First gear of the drive in a toy robot's leg. It turns the motion through a right angle and passes it on. Z runs along its own axis, with Z 0 at the motor's axis.
- Driven by a motor pinion: module 0.5, 8 teeth, 5 mm over the tips, its axis crossing this one at Z 0. It reaches from 4.1 to 7.9 mm from the centre, and its 1.5 mm steel shaft runs on to 2.8 mm from the centre. Needed ratio 3:1.
- Drives a gear of module 0.5, 30 teeth, profile shift -0.35, 9.75 mm away, toothed from Z 7.6 to 9.25. Needed ratio 30:9.
- Runs on a fixed 1.5 mm steel pin, between case walls at Z -2.9 and 9.6, in a round housing of 14.6 mm up to Z 4.5. Above that the housing is only 6.3 mm across round this gear, and opens toward the driven one.
- 4,000 rpm; up to 3 mN m when a wheel jams. Greased once, for life.
- 200,000 a year.

The ratios fix 24 crown teeth and a 9-tooth pinion, and I mould both in one piece, so nothing can slip between them. Acetal runs on steel with little grease and moulds cleanly at this size.

The crown teeth stand on a disc 14.2 mm across and 1 mm thick, and lie between 6 and 7 mm from the centre, well inside the pinion's reach. The disc's face is at Z 2.7, so the pinion's tips clear it by 0.2 mm.

Nine standard teeth would be undercut at the root. A shift of +0.35 thickens them, and with the mate's -0.35 the centre distance stays at 9.75 mm. At 3 mN m the pinion carries 1.3 N; on a 1.65 mm face that is about 5 MPa with a form factor of 0.3.

A slim sleeve carries the bore down to Z -2.75, and the pinion ends at 9.45. The long bore of 1.65 mm keeps the disc from tilting, and 0.15 mm is free at each end. The gate is on the disc's rim.

The part in CadQuery (millimetres):

```python
"""Crown gear."""

import math
import cadquery as cq

DRAFT = 0.75  # of the sleeve
MODULE = 0.5
PINION_Z = 8
CROWN_Z = 24
SMALL_Z = 9
SHIFT = 0.35
BACKLASH = 0.06
PIN_D = 1.5
CASE_HIGH = 9.6
CASE_TUB = -2.9
RUN = 0.15
CROWN_R, CROWN_BACK = 7.1, 3.7


def toward(at, distance, angle):
    return at[0] + distance * math.cos(math.radians(angle)), at[1] + distance * math.sin(math.radians(angle))


def tip_radius(teeth, shift):
    return MODULE * (teeth / 2 + shift + (0.85 if teeth < 12 else 1))


def gear_outline(plane, teeth, shift):
    """Involute teeth of 20 degrees, the first on +Y."""
    pitch, alpha = MODULE * teeth / 2, math.radians(20)
    base, root, tip = pitch * math.cos(alpha), pitch + MODULE * (shift - 1.25), tip_radius(teeth, shift)

    def involute(r):
        a = math.acos(min(base / r, 1))
        return math.tan(a) - a

    def half(r):
        thickness = MODULE * (math.pi / 2 + 2 * shift * math.tan(alpha)) - BACKLASH
        return math.degrees(thickness / (2 * pitch) + involute(pitch) - involute(r))

    radii = (root, (max(root, base) + tip) / 2, tip)
    outline = plane.moveTo(*toward((0, 0), root, 90 - half(root)))
    for k in range(teeth):
        centre = 90 + 360 * k / teeth
        up, down = ([toward((0, 0), r, centre + s * half(r)) for r in radii] for s in (-1, 1))
        following = toward((0, 0), root, centre + 360 / teeth - half(root))
        outline = (
            outline.threePointArc(up[1], up[2])
            .lineTo(*down[2])
            .threePointArc(down[1], down[0])
            .lineTo(*following)
        )
    return outline.close()


def section(top, foot, z):
    return [(-foot, root + 0.1), (foot, root + 0.1), (top, z), (-top, z)]


root, tip, inner = CROWN_BACK - 1.0, MODULE * (PINION_Z / 2 - 0.75), MODULE * CROWN_Z / 2
tooth = (
    cq.Workplane("XZ", origin=(0, inner, 0))
    .polyline(section(0.15, 0.52, tip))
    .close()
    .workplane(offset=inner - (CROWN_R - 0.1))
    .polyline(section(0.1, 0.72, tip + 0.15))
    .close()
    .loft(ruled=True)
)

crown = cq.Workplane("XY", origin=(0, 0, root)).circle(CROWN_R).extrude(CROWN_BACK - root)
sleeve = (
    cq.Workplane("XY", origin=(0, 0, CASE_TUB + RUN))
    .circle(3.3 / 2)
    .extrude(root - CASE_TUB - RUN, taper=-DRAFT)
)
gear = crown.union(sleeve)
for k in range(CROWN_Z):
    gear = gear.union(tooth.rotate((0, 0, 0), (0, 0, 1), 360 * k / CROWN_Z))

small = gear_outline(cq.Workplane("XY", origin=(0, 0, CROWN_BACK)), SMALL_Z, SHIFT).extrude(CASE_HIGH - RUN - CROWN_BACK)
bore = cq.Workplane("XY").circle((PIN_D + RUN) / 2).extrude(15, both=True)

result = gear.union(small).cut(bore)
```
